This part joins a mower's blade bar to the engine's crankshaft, which points down.

Datum: the bar's upper face, heights upward.
- Crankshaft: 25 mm, with an 8 x 7 key from height 22 upward; it ends at height 18. An M10 screw in its end clamps the whole stack.
- A belt pulley's underside rests on your part at height 68.
- A belt cover at height 52 has a 48 mm hole round your part.
- The bar is 6 mm thick. It has two 9 mm holes at radius 30, and two 8.1 mm holes for 8 mm dowels at radius 28, a quarter turn away.

Torque peaks at 13 N m at 3,000 rpm, with knocks from stones. The bar must go back centred after every blade change. Grass juice and water reach everything. We build 200 a year.

Everything is concentric with the shaft, so this is a lathe part: a flanged sleeve in C45, zinc plated, with its keyway broached right through.

Its length is fixed at 68 mm between bar and pulley. The hub is 42 mm across, which passes the cover with 3 mm all round and leaves 5 mm of steel outside the keyway. The flange is 80 mm across and 12 mm thick, so the bar's two M8 screws get a full depth of thread.

The screws only clamp. Two dowels, pressed into 7.98 mm holes, locate the bar, so it returns to centre each time. At 13 N m each carries 13 / (2 × 0.028) = 232 N even if the clamping slips. The key sees 1,040 N over some 45 by 3 mm, about 8 MPa, which leaves plenty for stones.

The part in OpenSCAD (millimetres):

```openscad
// Blade adaptor.

$fn = 192;

SIDES = [-1, 1];
KEY = [8, 7, 4];  // DIN 6885 width, height, depth in the shaft
CRANKSHAFT_D = 25;
ADAPTOR_D = 42;
ADAPTOR_L = 68;
ADAPTOR_FLANGE_D = 80;
ADAPTOR_FLANGE_T = 12;
ADAPTOR_BOLT_R = 30;
DOWEL_R = 28;
DOWEL_SEAT = 7.98;

bore = CRANKSHAFT_D / 2;
hub = ADAPTOR_D / 2;
flange = ADAPTOR_FLANGE_D / 2;
keyway_top = bore + KEY[1] - KEY[2] + 0.3;
eps = 0.01;

module drill(points, d, depth) {
    for (p = points)
        translate([p[0], p[1], -eps])
            cylinder(d = d, h = depth + 2 * eps);
}

// Revolves corners (r, z) about z.
module turned(profile) {
    rotate_extrude()
        polygon(profile);
}

module keyway(length) {
    translate([0, -KEY[0] / 2, -eps])
        cube([keyway_top, KEY[0], length + 2 * eps]);
}

difference() {
    turned([
        [bore, 0.5], [bore + 0.5, 0],
        [flange - 0.5, 0], [flange, 0.5],
        [flange, ADAPTOR_FLANGE_T - 0.5], [flange - 0.5, ADAPTOR_FLANGE_T],
        [hub, ADAPTOR_FLANGE_T],
        [hub, ADAPTOR_L - 0.5], [hub - 0.5, ADAPTOR_L],
        [bore + 0.5, ADAPTOR_L], [bore, ADAPTOR_L - 0.5]
    ]);
    keyway(ADAPTOR_L);
    drill([for (s = SIDES) [0, s * ADAPTOR_BOLT_R]], 8, ADAPTOR_FLANGE_T);
    drill([for (s = SIDES) [s * DOWEL_R, 0]], DOWEL_SEAT, ADAPTOR_FLANGE_T);
}
```
